This housing carries a lathe's tool disc, locks it by oil pressure and encloses its gears. From the disc's axis, in mm: x downhill, y off the slope, z forward from the rear cover's face.
- Seat: y -80; six M12 screws at x ±98, z 20, 76 and 132
- Lock piston: 130 on a 75 rod, 45 bar either way, between z 88 and 118; it slides 5 and mustn't turn
- Ring closing the cylinder: 135 diameter, from z 118
- Toothed ring: on the front face, z 153; four M10 on a 112 square
- Gears, behind z 54: 137 diameter on the axis; 106 at x 16.4, y 77; pinion at x -43.6, y 77. Bearings 28 x 8 and 22 x 7 carry the last two from z 54
- Coolant, 5 bar: in from uphill, out forward at x 58, y 120, into an arm that runs toward x 145, y 38; two M6 hold it, 12 either side of the outlet, square to its line
- Cut: 4 kN along -y at x 225, z 273
- Lifted by one eye
- 300 a year

Gear room, cylinder and coolant passage share one block, so their bores keep their places. Its hollows and foot suit a sand casting in GJL-300, and iron is also a good running surface for the piston.

The lock pulls with 8,855 mm² x 4.5 MPa = 39.8 kN. Where the oil reaches round the closing ring, the wall is thinnest, 12.5 mm, and carries 4.5 x 67.5 / 12.5 = 24 MPa. When the piston unlocks against that ring, each M10 takes 10 kN, so its thread is 22 mm deep.

Between gears and cylinder stands a 34 mm wall. It guides the rod, holds its seal and takes a 10 mm pin that stops the piston from turning.

Above the cylinder the iron would be a thick lump that cools last and shrinks open. A cored chamber, reached through two 30 mm windows from the gear room, thins it.

The coolant passage is drilled straight across and plugged downhill. The foot is 28 mm thick and 220 mm wide, with its screws outside the walls, where a key reaches them from above.

The part in CadQuery (millimetres):

```python
"""Turret body. Here z counts from the outer face of the 14 mm rear cover, so it reads 14 more than in the brief."""

import math
import cadquery as cq

PITCH = {5: 0.8, 6: 1, 8: 1.25, 10: 1.5, 12: 1.75, 16: 2, 20: 2.5}
CORE = {5: 4.2, 6: 5, 8: 6.8, 10: 8.5, 12: 10.2, 16: 14, 20: 17.5}
CLEAR = {5: 5.5, 6: 6.6, 8: 9, 10: 11, 12: 13.5, 16: 17.5}
DEEP_GROOVE = {608: (8, 22, 7, 12.5), 6001: (12, 28, 8, 17.1), 6205: (25, 52, 15, 33.6)}  # bore, outside, width, inner ring
G_QUARTER = 13.16
R_THREE_EIGHTHS = 16.66
TAPER_PLUG = 12
DRAFT = 1
DOWEL = 8
DOWEL_SUNK = 14
TURRET_HEIGHT = 80
BODY_HALF, BODY_TOP, COVER_THICK, BODY_FRONT = 85, 145, 14, 167
FOOT_HALF = 110
FOOT_THICK = 28
PLINTH_HALF = 88
TURRET_BOLT_X = 98
TURRET_BOLTS = [(side * TURRET_BOLT_X, z) for side in (-1, 1) for z in (34, 90, 146)]
TURRET_DOWELS = [(-TURRET_BOLT_X, 62), (TURRET_BOLT_X, 118)]
COVER_SCREWS = [(-73, -68), (73, -68), (-77, 30), (77, 30), (-73, 133), (73, 133)]
COVER_DOWELS = [(-55, -66), (55, 130)]
EYE_Z = 144
EYE_BOSS = 26
COOLANT_AT = (120, 140)
FAST_MODULE = 1
FAST_TEETH = (15, 105)
SLOW_MODULE = 1.5
SLOW_TEETH = (15, 90)
LAY_ANGLE, LAY_DISTANCE = 78, SLOW_MODULE * sum(SLOW_TEETH) / 2
LAY_AT = (LAY_DISTANCE * math.cos(math.radians(LAY_ANGLE)), LAY_DISTANCE * math.sin(math.radians(LAY_ANGLE)))
MOTOR_AT = (LAY_AT[0] - FAST_MODULE * sum(FAST_TEETH) / 2, LAY_AT[1])
GEAR_FLOOR = 68
BODY_CHAMBER, CHAMBER_WINDOWS, CHAMBER_WINDOW = ((-48, 72), (78, 132), (84, 128)), [(-10, 104), (44, 102)], 30
CYLINDER_D, CYLINDER_FLOOR, RING_D, RING_Z = 130, 102, 135, (132, 158)
QUILL_D = 75
GUIDE_PIN_AT = (0, -50)
FIXED_RING_BOLTS = 112
FIXED_RING_DOWEL = (67, 43)
OIL_PORTS, OIL_BORE = ((20, CYLINDER_FLOOR + 4), (-20, RING_Z[0] - 2)), 6  # release, lock: y, z
VENT_AT = (0, 85)
VENT_D = 6
SPOT_FACE = (22, 2)
NIPPLE_AT = (78, 60)
COOLANT_BORE = 6
COOLANT_X = 58
NOZZLE_RADIUS = 150
NOZZLE_ANGLE = 14.5
GALLERY = 10.5
GALLERY_THREAD = 12.5
ARM_BOLTS = 24


def polar(radius, angle):
    return radius * math.cos(math.radians(angle)), radius * math.sin(math.radians(angle))


def lean(height, angle=DRAFT):
    """How far a drafted wall leans over its height."""
    return abs(height) * math.tan(math.radians(angle))


def turned(points):
    """A profile of radius and z, revolved about z."""
    return cq.Workplane("XZ").polyline(points).close().revolve(360, (0, 0, 0), (0, 1, 0))


def drilled(places, d, depth):
    """Blind holes down -z of each place, with the drill's point below their depth."""
    tool = turned([(0, 0), (d / 2, 0), (d / 2, -depth), (0, -depth - 0.3 * d)]).val()
    return places.eachpoint(lambda place: tool.moved(place), True)


def tapped(places, d, depth, core=None, run_out=None):
    """Blind threads down -z of each place, with the core hole and the drill's point below them."""
    r, end = (core or CORE[d]) / 2, depth + (run_out or 2 * PITCH[d])
    tool = turned([(0, 0), (d / 2, 0), (d / 2, -depth), (r, -depth), (r, -end), (0, -end - 0.6 * r)]).val()
    return places.eachpoint(lambda place: tool.moved(place), True)


FRONT = cq.Workplane("XY", origin=(0, 0, BODY_FRONT))
BACK = cq.Workplane("YX", origin=(0, 0, COVER_THICK))  # its points are y, x
COOLANT_PORT = cq.Workplane(cq.Plane((-BODY_HALF, *COOLANT_AT), (0, 0, -1), (-1, 0, 0)))
BODY_PLUG = cq.Workplane("YZ", origin=(BODY_HALF, *COOLANT_AT))
SPOT_FACES = cq.Workplane("YZ", origin=(BODY_HALF - SPOT_FACE[1], 0, 0))
LOCK_PORTS = SPOT_FACES.pushPoints(OIL_PORTS)
NIPPLE = SPOT_FACES.pushPoints([NIPPLE_AT])
EYE_SEAT = cq.Workplane("ZX", origin=(0, BODY_TOP + EYE_BOSS, EYE_Z))
QUILL_SEAL_Z = 84
GLAND_DEPTH = 2.5
GLAND_WIDTH = 4
GUIDE_SEAT = (cq.Workplane("XY", origin=(*GUIDE_PIN_AT, CYLINDER_FLOOR)), 9.98, 16)
NOZZLE_AT = polar(NOZZLE_RADIUS, NOZZLE_ANGLE)
ARM_REACH = (NOZZLE_AT[0] - COOLANT_X, NOZZLE_AT[1] - COOLANT_AT[0], 0)
ARM = cq.Workplane(cq.Plane((COOLANT_X, COOLANT_AT[0], BODY_FRONT), ARM_REACH, (0, 0, 1)))
ARM_SEATS = [(0, side * ARM_BOLTS / 2) for side in (-1, 1)]

GEAR_ROOM = [((0, 0), SLOW_MODULE * (SLOW_TEETH[1] + 2) + 4, GEAR_FLOOR), (LAY_AT, FAST_MODULE * (FAST_TEETH[1] + 2) + 5, GEAR_FLOOR), (MOTOR_AT, 38, 44), (MOTOR_AT, 28, GEAR_FLOOR)]
LAY_BORES = [(LAY_AT, DEEP_GROOVE[6001][1], GEAR_FLOOR + DEEP_GROOVE[6001][2]), (LAY_AT, 22, GEAR_FLOOR + 10)]
PINION_BORES = [(MOTOR_AT, DEEP_GROOVE[608][1], GEAR_FLOOR + DEEP_GROOVE[608][2]), (MOTOR_AT, 16, GEAR_FLOOR + 9)]
QUILL_GUIDE = ((0, 0), QUILL_D, CYLINDER_FLOOR + 1)
CYLINDER_BORES = [(CYLINDER_D, CYLINDER_FLOOR, RING_Z[0]), (RING_D, RING_Z[0], BODY_FRONT)]
BODY_THREADS = {  # places, size, depth, core, run-out
    "eye bolt": (EYE_SEAT, 16, 30),
    "gear cover": (BACK.pushPoints([(y, x) for x, y in COVER_SCREWS]), 6, 14),
    "fixed ring": (FRONT.rarray(FIXED_RING_BOLTS, FIXED_RING_BOLTS, 2, 2), 10, 22),
    "coolant arm": (ARM.pushPoints(ARM_SEATS), 6, 13),
    "coolant port": (COOLANT_PORT, R_THREE_EIGHTHS, 14, 15, 3),
    "oil ports": (LOCK_PORTS, G_QUARTER, 12, 11.8, 2.1),  # G1/4, release and lock
    "grease nipple": (NIPPLE, 6, 8, 5, 10),
}
COOLANT_INLET, COOLANT_OUTLET = (COOLANT_PORT, 12, 91), (ARM, COOLANT_BORE, BODY_FRONT - COOLANT_AT[1])
OIL_HOLES = (LOCK_PORTS, OIL_BORE, 26)
BODY_VENT = (FRONT.pushPoints([VENT_AT]), VENT_D, 45)  # the room of the face teeth breathes through it into the gear room
COVER_PINS = (BACK.pushPoints([(y, x) for x, y in COVER_DOWELS]), DOWEL, DOWEL_SUNK + 2)
FIXED_RING_PINS = (FRONT.pushPoints([FIXED_RING_DOWEL, (-FIXED_RING_DOWEL[0], -FIXED_RING_DOWEL[1])]), DOWEL, DOWEL_SUNK + 2)


def body_casting():
    """The turret's body without its hollows; it is parted on x = 0."""
    foot, top = FOOT_THICK - TURRET_HEIGHT, BODY_TOP - 3
    side = [(FOOT_HALF, -TURRET_HEIGHT), (FOOT_HALF, foot), (PLINTH_HALF, foot), (PLINTH_HALF, foot + 5), (BODY_HALF, foot + 10)]
    middle = (COVER_THICK + BODY_FRONT) / 2
    body = (
        cq.Workplane("XY", origin=(0, 0, COVER_THICK))
        .polyline([*side, (BODY_HALF, top), (0, top + lean(BODY_HALF)), (-BODY_HALF, top), *[(-x, y) for x, y in reversed(side)]])
        .close()
        .extrude(BODY_FRONT - COVER_THICK)
        .edges(cq.selectors.NearestToPointSelector((BODY_HALF, top, middle)))
        .fillet(10)
        .edges(cq.selectors.NearestToPointSelector((-BODY_HALF, top, middle)))
        .fillet(3)
    )
    eye_boss = (
        cq.Workplane("XY", origin=(0, BODY_TOP + EYE_BOSS, EYE_Z))
        .moveTo(0, 0)
        .lineTo(19, 0)
        .lineTo(19, -EYE_BOSS + 1)
        .tangentArcPoint((3, -3))
        .lineTo(22.5, -EYE_BOSS - 2)
        .lineTo(0, -EYE_BOSS - 5)
        .close()
        .revolve(360, (0, 0, 0), (0, 1, 0))
    )
    body = body.union(eye_boss)
    for y, z, depth, corner in (((80, 124), (38, 76), 7, 6), ((70, 134), (68, 116), 24, 9)):
        pocket = (
            cq.Workplane("YZ", origin=(-BODY_HALF, sum(y) / 2, sum(z) / 2))
            .placeSketch(cq.Sketch().rect(y[1] - y[0], z[1] - z[0]).vertices().fillet(corner))
            .extrude(depth, taper=3)
            .faces(">X")
            .edges()
            .fillet(corner - 2)
        )
        body = body.cut(pocket)
    return body


def body_chamber():
    """Cores out the mass over the cylinder, through two windows in the floor of the gear room"""
    centre = tuple(sum(limits) / 2 for limits in BODY_CHAMBER)
    windows = (
        cq.Workplane("XY", origin=(0, 0, COVER_THICK))
        .pushPoints(CHAMBER_WINDOWS)
        .circle(CHAMBER_WINDOW / 2)
        .extrude(centre[2] - COVER_THICK)
    )
    return (
        cq.Workplane("XY", origin=centre)
        .box(*[high - low for low, high in BODY_CHAMBER])
        .edges()
        .fillet(10)
        .union(windows)
    )


body = body_casting().cut(body_chamber())
for at, d, floor in (*GEAR_ROOM, *LAY_BORES, *PINION_BORES, QUILL_GUIDE):
    body = body.cut(cq.Workplane("XY", origin=(*at, COVER_THICK)).circle(d / 2).extrude(floor - COVER_THICK))
body = body.cut(
    cq.Workplane("XY", origin=(0, 0, QUILL_SEAL_Z - GLAND_WIDTH / 2))
    .circle(QUILL_D / 2 + GLAND_DEPTH)
    .extrude(GLAND_WIDTH)
)
for d, floor, mouth in CYLINDER_BORES:  # with lead-ins for the O-rings
    body = body.cut(turned([(0, floor), (d / 2, floor), (d / 2, mouth - 2), (d / 2 + lean(2, 30), mouth), (0, mouth)]))
for seats in (LOCK_PORTS, NIPPLE):
    body = body.cut(seats.circle(SPOT_FACE[0] / 2).extrude(SPOT_FACE[1]))
for threads in BODY_THREADS.values():
    body = body.cut(tapped(*threads))

# a coolant passage right through the piece, tapped at the end that is plugged
body = body.cut(BODY_PLUG.circle(GALLERY / 2).extrude(-2 * BODY_HALF))
body = body.cut(BODY_PLUG.circle(TAPER_PLUG / 2).extrude(-GALLERY_THREAD))

for holes in (COOLANT_INLET, COOLANT_OUTLET, OIL_HOLES, GUIDE_SEAT, BODY_VENT, COVER_PINS, FIXED_RING_PINS):
    body = body.cut(drilled(*holes))
foot_top = cq.Workplane("XZ", origin=(0, FOOT_THICK - TURRET_HEIGHT, 0))
body = body.cut(foot_top.pushPoints(TURRET_DOWELS).circle(DOWEL / 2).extrude(FOOT_THICK))
body = body.cut(foot_top.pushPoints(TURRET_BOLTS).circle(CLEAR[12] / 2).extrude(FOOT_THICK))

result = body
```
